- Couples a flat motor's shaft to the wave generator of a strain wave gear, in an exoskeleton joint.
- Datum: the free end of the shaft; distances run toward the motor.
- Shaft: 8 mm across with a flat 3.5 mm from its axis, and a shoulder at 13.2 mm.
- Wave generator: 20 mm bore from 5 to 10.2 mm, with four M3 threads on a 26 mm circle in its motor-side face. Its centre must stay within 0.02 mm of that of the gear's fixed ring; three other fits between the two take 0.015 mm of this.
- Screw heads on the slow output leave a clear circle of 17 mm up to 4.5 mm; the disc under them has a 16.5 mm hole and ends at 0.5 mm.
- The next fixed face on the motor side is at 14.8 mm.
- Load: 0.56 N m and 64 N of thrust at peak, at up to 3,800 rpm.
- 120 a year.

The wave generator has no bearing of its own, so this hub centres it. Bore and 19.99 mm seat are turned in one chucking from 7075, which keeps them true to each other and the spinning mass low.

There is no length for a clamping collar. The 8 mm bore is bonded to the shaft with retaining compound instead. About 270 mm² at 5 MPa holds 1,350 N, or 5.4 N m, nine times the peak torque. An M3 set screw on the flat is a second lock.

The limit on centring leaves the bore no play. The other fits give 0.015 mm and the seat 0.005 mm: 0.02 mm in all, just what is allowed. A bore of 8.02 mm, which slips on cold, would add 0.01 mm and miss the limit by as much. So the bore is cut to the measured size of the shaft, or up to 0.005 mm less. Warmed by 100 °C, the hub opens by 0.019 mm and slips on over the compound.

The nose is 15 mm across and clears the output's screw heads by 1 mm all round. It steps up to the seat at 5.5 mm, 1 mm above them. A 35 mm flange, 3 mm thick, lies on the wave generator's face and takes four countersunk M3 screws. It ends at the shaft's shoulder, with 1.6 mm left to the fixed face beyond.

The part in build123d (millimetres):

```python
"""Input hub. The free end of the shaft lies at z = 16.5, and z runs toward the motor."""

import math
from collections import namedtuple
from build123d import *

def sin(angle):
    return math.sin(math.radians(angle))


def cos(angle):
    return math.cos(math.radians(angle))


def polar(radius, angle):
    return radius * cos(angle), radius * sin(angle)


def bolt_circle(radius, count, first=0):
    return [polar(radius, first + 360 * k / count) for k in range(count)]


def level(spots, z):
    return [(x, y, z) for x, y in spots]


DOWN = (0, 0, -1)
STANDING = (Align.CENTER, Align.CENTER, Align.MIN)
PITCH = {3: 0.5, 4: 0.7, 5: 0.8, 6: 1.0}
CLEARANCE = {3: 3.4, 4: 4.5, 5: 5.5, 6: 6.6}
SUNK_HEAD = 2.24  # ISO 10642 head, in diameters
LEAD_IN = 0.4
DRILL_POINT, CHISEL = 0.3, 0.6  # a point of 118 degrees, in diameters, and its edge
Holes = namedtuple("Holes", "kind size spots into depth blind", defaults=[False])
PILOT_PLAY = 0.01  # of the seat in the wave generator's bore, on the diameter, cut to suit: 0.005 off centre at most
WAVE_BORE = 20
WAVE_TOP = 26.7
INPUT_FOOT, INPUT_TOP, INPUT_NOSE_D, INPUT_FLANGE_D, SET_SCREW_Z = 16.5, 29.7, 15, 35, 19
INPUT_BORE = 8  # cut to the measured size of the shaft, or up to 0.005 less: play here would put the wave generator off centre
WAVE_SCREWS = bolt_circle(13, 4, 45)  # CSD-20


def drill(*tables):
    """Cuts tables of holes into the piece that is being built."""
    for holes in tables:
        size = holes.size
        d = {"tap": size - PITCH.get(size, 0), "clear": CLEARANCE.get(size), "sunk": CLEARANCE.get(size)}.get(holes.kind, size)
        depth = drilled_depth(holes)
        with Locations(*[Plane(spot, z_dir=holes.into) for spot in holes.spots]):
            if holes.kind in ("tap", "ream"):
                Cylinder(size / 2, holes.depth, align=STANDING, mode=Mode.SUBTRACT)
                d = min(d, size - 0.2)
            if holes.blind or holes.kind not in ("tap", "ream"):
                Cylinder(d / 2, depth, align=STANDING, mode=Mode.SUBTRACT)
            if holes.blind and holes.kind == "ream":
                with Locations((0, 0, depth)):
                    Cone(d / 2, CHISEL / 2, DRILL_POINT * (d - CHISEL), align=STANDING, mode=Mode.SUBTRACT)
            if holes.kind == "sunk":
                Cone(SUNK_HEAD * size / 2, d / 2, (SUNK_HEAD * size - d) / 2, align=STANDING, mode=Mode.SUBTRACT)


def drilled_depth(holes):
    """A blind hole is drilled deeper than it is tapped or reamed."""
    return holes.depth + holes.blind * {"tap": 1.6 * PITCH.get(holes.size, 0), "ream": 0.6}.get(holes.kind, 0)


def turned(profile, *tables):
    """A round piece from its half section (diameter, level), with its holes."""
    with BuildPart() as part:
        with BuildSketch(Plane.XZ):
            Polygon(*[(d / 2, z) for d, z in profile], align=None)
        revolve(axis=Axis.Z)
        drill(*tables)
    return part.part


INPUT_HUB_HOLES = [Holes("sunk", 3, level(WAVE_SCREWS, INPUT_TOP), DOWN, 3), Holes("tap", 3, [(0, INPUT_NOSE_D / 2, SET_SCREW_Z)], (0, -1, 0), 4)]
INPUT_HUB_SIDE = [(INPUT_NOSE_D - 2 * LEAD_IN, INPUT_FOOT), (INPUT_NOSE_D, INPUT_FOOT + LEAD_IN), (INPUT_NOSE_D, 22), (WAVE_BORE - PILOT_PLAY - 2 * LEAD_IN, 22), (WAVE_BORE - PILOT_PLAY, 22 + LEAD_IN),
                  (WAVE_BORE - PILOT_PLAY, WAVE_TOP), (INPUT_FLANGE_D, WAVE_TOP), (INPUT_FLANGE_D, INPUT_TOP)]

result = turned([(INPUT_BORE, INPUT_FOOT), *INPUT_HUB_SIDE, (INPUT_BORE + 2 * LEAD_IN, INPUT_TOP), (INPUT_BORE, INPUT_TOP - LEAD_IN)], *INPUT_HUB_HOLES)
```
